A levelling valve feeds air to a table's spring when the table sinks. Design its body; 900 a year.

Heights are from the base, distances from the vertical plunger axis. The shelf below has a 5.8 mm hole 18 mm to each side. Dry supply air at up to 6 bar has two G1/4 fittings: one in the base, on the axis, and one on the right at height 35. A third, on the left at 80.5, feeds the spring. Both side fittings seat 25 mm out.

A sprung hexagonal poppet, 10 mm across flats, closes upwards at 75. Above it slides a 7.95 mm plunger with an O-ring and a 4.8 mm nose that pushes the poppet. Its return spring, 12 mm across, stands at 96.

A 10 mm square lever turns on a 4 x 24 mm pin, 18 mm right at 122. Its tail reaches 6 mm further right. Its tip, 72 mm left of the pin, must sink 20 mm but rise only about 12°.

One block of 6061-T6, 50 x 25 mm, holds the ports, seat, guide and lever in line. It is milled, then anodised. The ports set its size: beside a thread 5.9 mm of wall remains, and 6 bar causes only 0.6 x 13.16 / (2 x 5.9) = 0.7 MPa.

An 11.8 mm bore, the tapping drill size for G1/4, runs from the base to the seat. It guides the poppet by its corners while air passes the flats. The seat is a 5.6 mm hole, so air can flow round the 4.8 mm nose. Above it, an 8 mm bore guides the plunger, and its mouth is coned to 9 mm to lead the O-ring in.

The body stops at 96 for the spring; only a fork rises to 128. Its 10.6 mm slot leaves the lever 0.3 mm a side, and 3.98 mm holes grip the pin. The slot's floor at 115.8 stops the tail when the tip rises. Under the arm it drops to 113, so that the tip can sink 20 mm.

The part in build123d (millimetres):

```python
"""Valve body."""

from math import radians, tan
from build123d import *

G14 = 13.16
G14_CORE = 11.8
VALVE_L, VALVE_W, VALVE_H, FORK_X, FORK_H, FORK_GAP = 50, 25, 96, 11, 128, 10.6
Z_SUPPLY, Z_SEAT, Z_OUTLET, SEAT_D, SEAT_T, GUIDE_D, PASSAGE_D, PORT_TAP_H, PORT_DRILL_H = 35, 75, 80.5, 5.6, 2, 8, 3, 13, 15.5
VALVE_SCREW, VALVE_SCREWS_X, VALVE_TAP_H, GUIDE_MOUTH, MOUTH_ANGLE = 5, 18, 14, 9, 60
PIN_X = 18
Z_PIN = 122
PIN_SEAT = 3.98
FORK_FLOOR, FORK_RELIEF, FORK_RELIEF_X, FORK_R = 115.8, 113, 20, 3  # the floor stops the lever's tail; the relief lets its tip sink 20
SUPPLY, OUTLET = Pos(VALVE_L / 2, 0, Z_SUPPLY) * Rot(0, 90, 0), Pos(-VALVE_L / 2, 0, Z_OUTLET) * Rot(0, -90, 180)
TAP_DRILL = {3: 2.5, 5: 4.2, 6: 5, 10: 8.5}
FLIP = Rot(180, 0, 0)
CUT = Mode.SUBTRACT


def rod(d, low, high, mode=Mode.ADD):
    with Locations((0, 0, (low + high) / 2)):
        Cylinder(d / 2, high - low, mode=mode)


def drilled(d, depth):
    """A blind hole down from the current place, ending in the drill's point."""
    point = d / 2 / tan(radians(59))
    rod(d, -depth, 0, CUT)
    with Locations((0, 0, -depth - point / 2)):
        Cone(0, d / 2, point, mode=CUT)


def tapped(size, depth):
    rod(size, -depth, 0, CUT)
    drilled(TAP_DRILL[size], depth + 2 * (size - TAP_DRILL[size]))


corner = (Align.MAX, Align.CENTER, Align.MIN)
with BuildPart() as body:
    with Locations((VALVE_L / 2, 0, 0)):
        Box(VALVE_L, VALVE_W, VALVE_H, align=corner)
        Box(VALVE_L / 2 - FORK_X, VALVE_W, FORK_H, align=corner)
    with Locations((VALVE_L / 2, 0, FORK_FLOOR)):
        Box(VALVE_L, FORK_GAP, FORK_H, align=corner, mode=CUT)
    with BuildSketch(Plane.XY.offset(FORK_RELIEF)):
        RectangleRounded(2 * FORK_RELIEF_X, FORK_GAP, FORK_R)
    extrude(amount=FORK_H, mode=CUT)
    with Locations((0, 0, VALVE_H)):
        CounterSinkHole(GUIDE_D / 2, GUIDE_MOUTH / 2, VALVE_H - Z_SEAT - SEAT_T, MOUTH_ANGLE)
    rod(SEAT_D, 0, VALVE_H, CUT)
    rod(G14_CORE, 0, Z_SEAT, CUT)
    rod(G14, 0, PORT_TAP_H, CUT)
    with Locations(FLIP), GridLocations(2 * VALVE_SCREWS_X, 0, 2, 1):
        tapped(VALVE_SCREW, VALVE_TAP_H)
    with Locations(SUPPLY, OUTLET):
        rod(G14, -PORT_TAP_H, 0, CUT)
        rod(G14_CORE, -PORT_DRILL_H, 0, CUT)
        rod(PASSAGE_D, -VALVE_L / 2, 0, CUT)
    with Locations(Pos(PIN_X, 0, Z_PIN) * Rot(90, 0, 0)):
        Hole(PIN_SEAT / 2, VALVE_W)

result = body.part
```
